Under each motor of a crop-spraying drone a spray nozzle hangs on a thin tube. This part joins the tube to the flat underside of the motor's housing.

Heights run down from that underside, on the motor's axis.

- A rubber pad, 3 mm thick and 33 mm across, lies between housing and socket.
- Two M3 screws, 12.5 mm to either side of the axis, go up into the housing. Their heads are 5.5 mm across and must be reached from below.
- Tube: 14 mm outside, its top at 9 mm. A slot for the hose begins in its side at 70 mm and must stay open.
- The nozzle weighs 40 g, and its tip is 258 mm down. The motor shakes it, and people will knock against it.
- It is wet with pesticide in use.
- We need 1,600 a year.

The weight is nothing; the lever is what counts. A knock at the tip pulls at the tube with more than 200 mm of leverage, so the tube needs a long, close hold. I turn the socket from 6061-T6 bar, since all of it but the screw holes is round.

The bore is 14.1 mm, which leaves 0.05 mm all round for adhesive, and holds the tube over 42 mm, three times its diameter. A small chamfer leads the tube in. The socket ends 51 mm down, well above the hose slot. Its wall is 2.45 mm.

The flange is 33 mm across, like the pad, and 3 mm thick, with two 3.4 mm holes. The body below is 19 mm across, so the screw heads pass it with 0.25 mm to spare and a straight key reaches them. The tube stops against a shoulder 6 mm below the flange's top, through which an 8 mm hole runs.

The model, in CadQuery:

```python
"""Rod socket; the rod is the nozzle's tube. Z points up the motor's axis, and the housing's underside is at z = -23."""

import cadquery as cq

CLEAR = {3: 3.4, 4: 4.5, 5: 5.5}  # clearance holes, ISO 273
ROD_BOLT_R = 12.5
ROD_D = 14
ROD_TOP = -32
SOCKET_OUT = ((8.7, -74), (9.5, -73.2), (9.5, -29), (16.5, -29), (16.5, -26))
SOCKET_IN = ((ROD_D / 2 + 0.45, -74), (ROD_D / 2 + 0.05, -73.6), (ROD_D / 2 + 0.05, ROD_TOP), (4, ROD_TOP), (4, -26))

ROD_BOLTS = [(0, -ROD_BOLT_R), (0, ROD_BOLT_R)]

socket = (
    cq.Workplane("XZ")
    .polyline([*SOCKET_OUT, *SOCKET_IN[::-1]])
    .close()
    .revolve(360, (0, 0, 0), (0, 1, 0))
    .faces(">Z")
    .workplane(origin=(0, 0, 0))
    .pushPoints(ROD_BOLTS)
    .hole(CLEAR[3])
)

result = socket
```
